Please design the cross tie for the stand of a kitchen machine. Three of them keep the stand's two side rails parallel and help to carry a tray. The rails are mild steel flat bars, 35 mm wide, 20 mm high and 508 mm long, with their inner faces 384 mm apart. Measured from the rails' front ends, the ties' centres are at 18, 198 and 378 mm. Their tops must be level with the rails' tops, because the tray lies on both. The rails' undersides are 8.5 mm above the bench, and nothing may hang below them. A full box puts 90 N on the tray; assume that one tie takes all of it at mid-span. The stand gets wet with wash water and vinegar. We need 1,500 ties a year.

The tie has to fill a 384 mm gap and be exactly as high as the 20 mm rails. Square steel tube of 20 × 20 × 1.5 mm does both, and needs only sawing to 384 mm. Its ends butt on the rails' inner faces and are welded there; mild steel suits the rails, and the finished frame is powder coated against vinegar.

With 90 N at mid-span and free ends, the moment is 90 × 0.384 / 4 = 8.6 N m. At the weakest section, through the vent hole, that gives about 17 MPa, so a thicker wall would only add mass.

Welding closes both ends of the tube. A 4 mm hole in the middle of the underside lets hot air out during welding and in the coating oven. It faces down, so wash water doesn't collect in it.

The part in CadQuery (millimetres):

```python
"""Cross rail."""

import cadquery as cq

TRAY_HALF = 230
TRAY_T = 1.5
TRAY_PLAY = 1.5
RAIL_W = 35
RAIL_H = 20
RAIL_X = TRAY_HALF - TRAY_T - TRAY_PLAY - RAIL_W / 2
CROSS_W = 20
CROSS_WALL = 1.5
CROSS_L = 2 * RAIL_X - RAIL_W
CROSS_VENT = 4

bore = (
    cq.Workplane("XY")
    .box(CROSS_L, CROSS_W - 2 * CROSS_WALL, RAIL_H - 2 * CROSS_WALL)
    .edges("|X")
    .fillet(CROSS_WALL)
)

# welding vent
vent = (
    cq.Workplane("XY", origin=(0, 0, -RAIL_H / 2))
    .circle(CROSS_VENT / 2)
    .extrude(CROSS_WALL)
)

rail = (
    cq.Workplane("XY")
    .box(CROSS_L, CROSS_W, RAIL_H)
    .edges("|X")
    .fillet(2 * CROSS_WALL)
    .cut(bore)
    .cut(vent)
)

result = rail
```
